The motor of a 14.6 kg pump overhangs its front foot, and this piece supports the rear end on the floor. Directly above the floor, at 26.5 mm, is a flat boss 12 mm across on the motor's underside, with a vertical M4 hole 8.5 mm deep. Assume that the prop may carry the pump's full weight, 143 N, with some vibration. The floor may be wet. The maker needs 20,000 a year.

A short hollow cone is enough. It is 26.5 mm high, 17 across at the floor and 14 at the top, so it covers the boss and stands on a wider base. The hollow keeps the wall near 2.5 mm, which moulds without sink marks, and both faces taper by about 3 degrees for release.

The top is 2.5 mm thick with a 4.5 hole. An M4 x 10 pan-head screw goes up through the hollow, which is just over 9 mm wide there and clears the 8 mm head. It reaches 7.5 mm into the 8.5 mm thread, so it clamps before it bottoms.

I choose PP-GF30, which is stiff and doesn't mind water. The smallest ring section is about 94 mm², so the full weight gives only 1.5 MPa.

The part in CadQuery (millimetres):

```python
"""Prop."""

import cadquery as cq

AXIS_H = 94
FIN_R = 67.5
PROP_H = AXIS_H - FIN_R
WALL = 2.5

prop = (
    cq.Workplane("XZ")
    .polyline([(6, 0), (8.5, 0), (7, PROP_H), (2.25, PROP_H), (2.25, PROP_H - WALL), (4.6, PROP_H - WALL)])
    .close()
    .revolve(360, (0, 0, 0), (0, 1, 0))
    .faces(">Z")
    .edges(cq.selectors.RadiusNthSelector(-1))
    .fillet(1)
)

result = prop
```
